This is the left wall of a small drawer in a doll wardrobe, which slides on its lower edge without runners. Depths run from the face of the drawer's front, heights from the drawer's underside. The front has a rebate 6 mm wide that takes the wall's end at depth 4. A 6 mm drawer back, centred at depth 163, reaches 2 mm into the wall's inner face; a 3 mm base, underside at height 6, reaches 2.5 mm in. The compartment is 72 high and ends at a back sheet at depth 172, where the shut drawer must stop. There is 0.75 mm between the wall and the carcass. The drawer holds 10 N, a child pulls it right out and puts it back, and it must not droop when drawn. The need is 20,000 a year.

With no runners, the wall itself is the slide, the anti-droop guide and the stop. At 71 mm high it has 1 mm beneath the board above, which catches its tail when the drawer is drawn. It is 168 long, so its end meets the back sheet just as the front comes flush.

To help a child put the drawer back, the last 4.3 mm tapers by 2.5 mm at 30 degrees on the outside, above and below.

The wall is 6 mm plywood, crosscut from strip with its long edges eased to 1 mm. The base's groove is 3.6 wide and 3 deep, leaving half the thickness. It ends inside the drawer back's housing, 6.4 wide and 2 deep, so it never shows at the tail. Hard-wax oil lowers the friction; the glue faces stay bare.

The model, in FreeCAD:

```python
"""Left drawer side."""

from math import radians, tan

import FreeCAD as App
import Part
from FreeCAD import Vector

BOARD = 9
DRAWER_ROOM_H = 72
EASE = 1  # radius on the edges that a hand meets
GROOVE_W = 3.6
BACK_Y = 172
FRONT_H = DRAWER_ROOM_H - 1
WALL, WALL_H = 6, FRONT_H  # the floor above keeps a drawn drawer from drooping
LEAD_IN, LEAD_ANGLE = 2.5, 30  # the sides' tails taper outside, above and below
REBATE_DEEP = 5
HOUSING_W, HOUSING_DEEP = 6.4, 2
BASE_Z, BASE_GROOVE_DEEP = 6, 3
BASE_GROOVE_Z = BASE_Z + GROOVE_W / 2
WALL_Y = BOARD - REBATE_DEEP
WALL_L = BACK_Y - WALL_Y
TAPER_L = LEAD_IN / tan(radians(LEAD_ANGLE))
TAPER_Y = BACK_Y - TAPER_L
DRAWER_BACK_Y = BACK_Y - 9  # its middle


def prism(points, run):
    return Part.Face(Part.makePolygon(points + points[:1])).extrude(run)


def groove(start, end, z, deep, width=GROOVE_W):
    """A routed groove with round ends, between two centres."""
    start = Vector(start[0], start[1], z - deep)
    end = Vector(end[0], end[1], z - deep)
    along = (end - start).normalize() * (width / 2)
    across = Vector(-along.y, along.x, 0)
    outline = Part.Wire([
        Part.LineSegment(start - across, end - across).toShape(),
        Part.Arc(end - across, end + along, end + across).toShape(),
        Part.LineSegment(end + across, start + across).toShape(),
        Part.Arc(start + across, start - along, start - across).toShape(),
    ])
    return Part.Face(outline).extrude(Vector(0, 0, deep))


def make_drawer_side():
    """Inner face up; x = 0 at the face of the drawer's front."""
    side = Part.makeBox(WALL_L, WALL_H, WALL, Vector(WALL_Y, 0, 0))
    long_edges = [e for e in side.Edges if e.BoundBox.XLength > WALL_L / 2]
    side = side.makeFillet(EASE, long_edges)

    # wedges that run past the board on every side
    wedge = [
        (TAPER_Y - TAPER_L, -LEAD_IN),
        (BACK_Y + TAPER_L, 2 * LEAD_IN),
        (BACK_Y + TAPER_L, -LEAD_IN),
    ]
    outside = prism([Vector(x, -2 * WALL_H, y) for x, y in wedge], Vector(0, 4 * WALL_H, 0))
    below = prism([Vector(x, y, -2 * WALL) for x, y in wedge], Vector(0, 0, 4 * WALL))
    above = prism([Vector(x, WALL_H - y, -2 * WALL) for x, y in wedge], Vector(0, 0, 4 * WALL))
    side = side.cut(outside).cut(below).cut(above)

    side = side.cut(groove((WALL_Y, BASE_GROOVE_Z), (DRAWER_BACK_Y, BASE_GROOVE_Z), WALL, BASE_GROOVE_DEEP))
    return side.cut(groove((DRAWER_BACK_Y, 0), (DRAWER_BACK_Y, WALL_H), WALL, HOUSING_DEEP, HOUSING_W))


result = make_drawer_side()
Part.show(result)
```
